- Purpose: hold the outer ring of a motor's front bearing against its shoulder, so that the shaft can't move back under 68 N of thrust.
- Datum: the bearing's rear face, z = 0, and the shaft's axis.
- Bearing 6202: the outer ring's face spans 29.6 to 35 across. The inner ring, 21.4 across, turns. Ring widths vary by up to 0.12.
- Bracket boss round the bearing: its face lies at z = -0.15, with three M2 threads on a 42 circle.
- Shaft collar: 19 across. The part goes over it before the bearing is pressed on.
- Room: the potted winding begins at z = 1.8, and a resin bore of 49.2 surrounds the part. Screw heads must fit in too.
- It sits inside a closed motor at about 100 °C; 20,000 are needed a year.

Only 1.8 mm lies between the bearing and the winding, which points to a flat ring: S355 sheet, 1.5 thick, stamped and zinc-plated. Three countersunk M2 screws end flush with it and leave 0.3 mm of air.

The bore is 30, so the ring laps the bearing's outer ring by 2.5 all round and stays 4.3 clear of the inner ring. It also passes the shaft collar easily.

The outside is 48, which leaves 0.6 a side in the resin bore. The 4.5 countersinks on the 42 circle then have 0.75 of rim outside them.

The bearing stands 0.15 out of its boss. The screws pull the plate down past it, so the steel springs onto the ring. A ring that is 0.12 narrow is still pinched by 0.03, so nobody has to fit a shim as long as the boss is turned true to its depth.

CAD program (build123d, mm):

```python
"""Bearing retainer."""

import math
from build123d import *

CLEAR = {2: 2.4, 2.5: 2.9, 3: 3.4}
RETAINER_D, RETAINER_BORE, RETAINER_T = 48, 30, 1.5
RETAINER_ANGLE = 30
RETAINER_SINK = 4.5  # ISO 10642 M2
CARRIER_PCD = 42
ON = (Align.CENTER, Align.CENTER, Align.MIN)


def polar(r, angle):
    return r * math.cos(math.radians(angle)), r * math.sin(math.radians(angle))


def circle_of(pcd, count, angle):
    return [polar(pcd / 2, angle + k * 360 / count) for k in range(count)]


RETAINER_SCREWS = circle_of(CARRIER_PCD, 3, RETAINER_ANGLE)


def tube(outer, inner, length):
    with BuildPart() as piece:
        Cylinder(outer / 2, length, align=ON)
        Hole(inner / 2)
    return piece.part


with BuildPart() as retainer:
    add(tube(RETAINER_D, RETAINER_BORE, RETAINER_T))
    with Locations(*[(x, y, RETAINER_T) for x, y in RETAINER_SCREWS]):
        CounterSinkHole(CLEAR[2] / 2, RETAINER_SINK / 2, counter_sink_angle=90)

result = retainer.part
```
